This part carries the reed switch of a rack door contact and fixes it to the frame. Datum: centre of its underside; x lengthwise, y away from the door, z up.

- Reed: glass 14 x 2.2 mm, leads 32 mm overall, axis along x at y -4, z 9.3. It is potted, 0.8 mm over the glass.
- Two 0.95 mm cores leave at +y, bent no tighter than 4 mm inside. Tug: 20 N.
- Cover, rim at z 0: room 61 x 15 mm, drafted 2° inward, 12 mm high in the middle. Its long walls have seats 12 mm long at x ±14, reaching y ±7.7 at z 1.1 to 1.6, undersides at 45°. Its ribs land at z 2.2.
- Cover notches: 7.5 x 6 mm at x 0, y 9; 5.5 x 1.8 mm at x -32, y 0, where a 4 x 0.6 mm blade pries.
- Foam tape under it, 59 x 14 x 0.5 mm, holds it to the frame. Where that isn't enough, the installer adds two 2.9 mm screws at x ±25.
- UL 94 V-0; moulds without sliding cores; 30,000 a year.

The base must hold glass, resin and cores, and still come out of a straight-opening mould. I mould it in V-0 ABS, parted at z 1.1, where the barbs and the pry lip are widest.

A closed well, 34 x 9.4 mm at its top, keeps the resin to the reed and its joints. Two saddles with half-round seats of 1.15 mm radius hold the glass loosely until the resin cures.

The cores leave through two 1 mm windows, where the mould halves shut on each other at 3°. A hood 6.4 mm wide covers them and takes sideways pull. Its mouth flares at 4 mm radius, which eases their bend under an upward tug.

Four barbs, 10 mm long, reach y ±7.8. That is 0.1 mm past the seats, so the cover's walls stay sprung. A lip 1.1 mm thick lies 0.7 mm under the small notch's roof, with a pocket behind it for the blade. The plate is 2.2 mm thick, with 3.2 mm screw holes.

The part in CadQuery (millimetres):

```python
"""Switch base."""

from math import radians, tan
import cadquery as cq

LENGTH = 64
SWITCH_WIDTH = 18
DRAFT = 2
PRY_WIDTH = 5.5
EXIT_WIDTH, EXIT_HEIGHT = 7.5, 6  # notch for the base's spout
WALL, ROOT_R, RIB_DRAFT, SHUT_DRAFT = 1.5, 0.3, 0.6, 3
CATCH_X = 14
CATCH_DEPTH = 0.2
PLATE, PLAY, END_PLAY, RIB = 2.2, 0.15, 0.5, 1.1  # the end play clears the gate's scar
LEDGE, LEDGE_PLAY, LEDGE_DEPTH = 1.1, 0.55, 3.5  # a 4 x 0.6 blade twists between this lip and the pry notch's roof
BARB_LENGTH, BARB_LAND, BARB_LEAD, BARB_ROOT = 10, 0.1, 35, 0.6  # 35 degrees in, 45 degrees out
BARB_PRESS = 0.1  # the barbs keep the walls sprung by the mouldings' scatter, so that no side play takes from the catch
HOLE_D, HOLE_PITCH = 3.2, 50  # for the installer's 2.9 tapping screws, where the tape isn't enough
WELL_LENGTH = 34
WELL_WIDTH = 9.4
WELL_Y = -1
WELL_TOP = 11.6
SADDLE_X, SADDLE_REACH, SADDLE_PLAY = 3, 2.2, 0.05  # the glass lies loose in two half-round seats until the resin cures
WAY_D, WAY_X, MOUTH_WIDTH, MOUTH_LENGTH = 1, 1.2, 3.8, 3  # a way for each core through the spout, sealed round it before potting
SWITCH_PRY = -LENGTH / 2  # in the end, clear of cores and magnet
EXIT = SWITCH_WIDTH / 2
REED_LENGTH = 14
REED_D = 2.2
REED_Y = -4
REED_Z = 9.3
CORE_BEND = 4.5  # centre-line radius: over four diameters inside
CORE_LOW = PLATE + WAY_D / 2


def rounded_rect(length, width, radius):
    """A rectangle with rounded corners."""
    return cq.Sketch().rect(length, width).vertices().fillet(radius)


def catches(width, length, land, depth):
    """Four wedges along the long walls: the barbs that snap into the cover's seats."""
    tip, top = width / 2 - WALL + depth, LEDGE + land
    return (
        cq.Workplane("YZ", origin=(CATCH_X, 0, 0))
        .polyline([
            (tip - BARB_ROOT, LEDGE - BARB_ROOT),
            (tip, LEDGE),
            (tip, top),
            (tip - BARB_ROOT, top + BARB_ROOT / tan(radians(BARB_LEAD))),
        ])
        .close()
        .extrude(length / 2, both=True)
        .mirror("XZ", union=True)
        .mirror("YZ", union=True)
    )


def base_plate(width, pry):
    """A plate that lies inside the cover's rim, with a lip in the pry notch and a pocket for the blade behind it."""
    outline = rounded_rect(LENGTH - 2 * (WALL + END_PLAY), width - 2 * (WALL + PLAY), 1)
    middle = cq.Workplane("XY", origin=(0, 0, LEDGE))
    upper = middle.placeSketch(outline).extrude(PLATE - LEDGE, taper=DRAFT)
    lower = middle.placeSketch(outline).extrude(-LEDGE, taper=DRAFT)

    lip = rounded_rect(LEDGE_DEPTH - LEDGE_PLAY, PRY_WIDTH - 2 * LEDGE_PLAY, ROOT_R)
    notch = cq.Workplane("XY", origin=(pry + (LEDGE_DEPTH + LEDGE_PLAY) / 2, 0, LEDGE))
    tongue = notch.placeSketch(lip).extrude(-LEDGE, taper=DRAFT)
    pocket = notch.placeSketch(lip).extrude(PLATE, taper=-DRAFT)

    holes = (
        cq.Workplane("XY", origin=(0, 0, -PLATE))
        .pushPoints([(-HOLE_PITCH / 2, 0), (HOLE_PITCH / 2, 0)])
        .circle(HOLE_D / 2)
        .extrude(3 * PLATE)
    )
    return (
        upper.union(lower)
        .union(tongue)
        .cut(pocket)
        .cut(holes)
        .union(catches(width, BARB_LENGTH, BARB_LAND, CATCH_DEPTH + BARB_PRESS))
    )


def root_edges():
    """Where walls rise from the top of the plate."""
    x, y = WELL_LENGTH / 2 + RIB + ROOT_R, WELL_WIDTH / 2 + RIB + ROOT_R
    return cq.selectors.BoxSelector((-x, WELL_Y - y, PLATE - ROOT_R), (x, WELL_Y + y, PLATE + ROOT_R))


def well_room():
    """What the resin fills: a closed well, with two saddles for the reed's glass."""
    room = (
        cq.Workplane("XY", origin=(0, WELL_Y, WELL_TOP))
        .placeSketch(rounded_rect(WELL_LENGTH, WELL_WIDTH, 1))
        .extrude(PLATE - WELL_TOP, taper=SHUT_DRAFT)
    )
    spread = 2 * REED_Z * tan(radians(RIB_DRAFT))
    saddles = (
        cq.Workplane("XY")
        .pushPoints([(SADDLE_X, REED_Y), (-SADDLE_X, REED_Y)])
        .rect(RIB + spread, 2 * SADDLE_REACH + spread)
        .extrude(REED_Z, taper=RIB_DRAFT)
    )
    glass = (
        cq.Workplane("YZ", origin=(0, REED_Y, REED_Z))
        .circle(REED_D / 2 + SADDLE_PLAY)
        .extrude(REED_LENGTH / 2, both=True)
    )
    return room.cut(saddles.cut(glass))


def spout():
    """A hood from the well out past the cover's face: it takes the cores' sideways pull, and lets the cover on one way only."""
    outline = rounded_rect(EXIT_WIDTH - 2 * LEDGE_PLAY, SWITCH_WIDTH / 2, ROOT_R)
    middle = cq.Workplane("XY", origin=(0, EXIT + PLAY - SWITCH_WIDTH / 4, LEDGE))
    hood = middle.placeSketch(outline).extrude(EXIT_HEIGHT - 2 * PLAY - LEDGE, taper=SHUT_DRAFT)
    return hood.union(middle.placeSketch(outline).extrude(-LEDGE, taper=DRAFT))


def core_ways():
    """Two slots under the spout that break into the well as windows of a core's size, and their flared mouth."""
    wall_y = WELL_Y + WELL_WIDTH / 2
    mouth_y, flare = SWITCH_WIDTH / 2 - MOUTH_LENGTH, CORE_BEND - WAY_D / 2
    outside = (
        cq.Workplane("YZ")
        .polyline([
            (wall_y, WELL_TOP),
            (wall_y - 2 * WELL_TOP * tan(radians(SHUT_DRAFT)), -WELL_TOP),
            (SWITCH_WIDTH / 2, -WELL_TOP),
            (SWITCH_WIDTH / 2, WELL_TOP),
        ])
        .close()
        .extrude(EXIT_WIDTH, both=True)
    )
    ways = (
        cq.Workplane("XZ")
        .pushPoints([(-WAY_X, 0), (WAY_X, 0)])
        .slot2D(2 * CORE_LOW + WAY_D, WAY_D, 90)
        .extrude(-SWITCH_WIDTH / 2)
        .intersect(outside)
    )
    bend = (
        cq.Workplane("YZ", origin=(0, mouth_y, CORE_LOW + CORE_BEND + 0.1))
        .circle(flare)
        .extrude(EXIT_WIDTH / 2, both=True)
    )
    mouth = (
        cq.Workplane("XY", origin=(0, mouth_y + MOUTH_LENGTH, 0))
        .rect(MOUTH_WIDTH, 2 * MOUTH_LENGTH)
        .extrude(EXIT_HEIGHT, taper=RIB_DRAFT)
        .cut(bend)
    )
    return ways.union(mouth)


well = (
    cq.Workplane("XY", origin=(0, WELL_Y, WELL_TOP))
    .placeSketch(rounded_rect(WELL_LENGTH + 2 * RIB, WELL_WIDTH + 2 * RIB, 1 + RIB))
    .extrude(PLATE - WELL_TOP, taper=-RIB_DRAFT)
)
base = (
    base_plate(SWITCH_WIDTH, SWITCH_PRY)
    .union(well)
    .edges(root_edges())
    .fillet(ROOT_R)
    .union(spout())
    .cut(well_room())
    .cut(core_ways())
)

result = base
```
